A servomotor turns a robot's tool flange through a gear pair in oil, and this is the driving gear. Depths count down from the motor's face; the spigot of the motor's housing, Ø130 mm, reaches down to 4 mm. The shaft is Ø24 mm, with a shoulder of Ø28 mm at 4 mm, an 8 mm key and its end at 64 mm; an M8 thread there takes a washer of Ø28 mm. The driven wheel has 79 teeth of module 2.5 and 20°, is 25 mm wide, lies between 37 and 62 mm, and its axis is 125 mm away. The housing's floor is at 71 mm, with a pocket down to 81 mm for the screw's head. The motor gives 50 N m at its peak, reverses at every layer and runs at 3,200 rpm. One robot has one; we make 150 a year.

A centre distance of 125 mm with 79 teeth of module 2.5 leaves 21 teeth here. The peak puts 50 / 0.02625 = 1,900 N on a tooth, about 92 MPa at its root. That is low for 16MnCr5; the hardened case is there for wear under constant reversing. The blank is turned and the teeth are hobbed.

The teeth are 29 mm wide and overlap the wheel at both ends, so small errors in height don't shorten the contact. Above them a hub of Ø42.5 mm lies below the tooth roots, and the hob runs out freely.

The bore takes the shaft with a keyway right through. The part is 61 mm long and stands 1 mm past the shaft's end, so the washer clamps it against the shoulder. Only a collar of Ø28 mm touches there; the hub stays 2 mm back from the motor's housing.

The part in CadQuery (millimetres):

```python
"""Wrist pinion. Its lower end is at z = 0, 65 mm below the motor's face, and z points up to the motor."""

import math
import cadquery as cq


def spot(r, angle):
    return (r * math.cos(math.radians(angle)), r * math.sin(math.radians(angle)))


class Motor:
    """A bought servomotor with brake and resolver."""

    def __init__(self, name, shaft, shaft_length, key):
        self.name = name
        self.shaft = shaft
        self.shaft_length = shaft_length
        self.key = key


class Gear:
    def __init__(self, module, teeth, width):
        self.module = module
        self.teeth = teeth
        self.width = width


SMALL = Motor("AC servomotor 3.3 kW, 16 Nm, 50 Nm peak, with shaft seal, 24 V brake of 22 Nm and resolver", 24, 64, 8)
PINION_6 = Gear(2.5, 21, 29)
BACKLASH = 0.15
MOTOR_SPIGOT = 4


def tip_r(gear):
    return gear.module * (gear.teeth / 2 + 1)


PINION_RELIEF = 2  # the hub stands back from the motor's spigot, and only a collar bears on the shaft's shoulder


def pinion_blank(gear, motor):
    """The hub with its collar and bore, without the teeth."""
    length, hub, collar = motor.shaft_length + 1 - MOTOR_SPIGOT, tip_r(gear) - 3 * gear.module, motor.shaft / 2 + 2
    bore, shoulder = motor.shaft / 2, length - PINION_RELIEF
    return (
        cq.Workplane("XZ")
        .polyline([
            (bore, length - 0.3), (bore + 0.3, length), (collar, length), (collar, shoulder),
            (hub - 1, shoulder), (hub, shoulder - 1), (hub, 0), (bore + 0.5, 0), (bore, 0.5),
        ])
        .close()
        .revolve(360, (0, 0), (0, 1))
    )


def teeth(gear):
    """The outline of a 20 degree involute wheel, with a tooth on +x."""
    pitch_r = gear.module * gear.teeth / 2
    base_r, root_r = pitch_r * math.cos(math.radians(20)), pitch_r - 1.25 * gear.module

    def involute(r):
        return math.sqrt(max(r * r / base_r ** 2 - 1, 0)) - math.acos(min(base_r / r, 1))

    def half(r):
        return math.degrees((math.pi * gear.module - BACKLASH) / 4 / pitch_r + involute(pitch_r) - involute(r))

    start = max(base_r, root_r)
    radii = [start + (tip_r(gear) - start) * k / 4 for k in range(5)]
    step = 360 / gear.teeth
    outline = cq.Workplane("XY").moveTo(*spot(root_r, -half(start)))
    for k in range(gear.teeth):
        a = step * k
        rising = [spot(r, a - half(r)) for r in radii]
        falling = [spot(r, a + half(r)) for r in reversed(radii)]
        if root_r < start:
            outline = outline.lineTo(*rising[0])
        outline = (
            outline.spline(rising[1:], includeCurrent=True)
            .threePointArc(spot(radii[-1], a), falling[0])
            .spline(falling[1:], includeCurrent=True)
        )
        if root_r < start:
            outline = outline.lineTo(*spot(root_r, a + half(start)))
        outline = outline.threePointArc(spot(root_r, a + step / 2), spot(root_r, a + step - half(start)))
    return outline.close()


def keyway(motor, z0, z1):
    """DIN 6885"""
    depth = motor.shaft / 2 + 3.3
    return cq.Workplane("XY", origin=(depth / 2, 0, z0)).rect(depth, motor.key).extrude(z1 - z0)


gear = PINION_6
motor = SMALL

toothed_ring = teeth(gear).moveTo(0, 0).circle(tip_r(gear) - 4 * gear.module).extrude(gear.width)

result = (
    pinion_blank(gear, motor)
    .union(toothed_ring)
    .cut(keyway(motor, 0, motor.shaft_length))
)
```
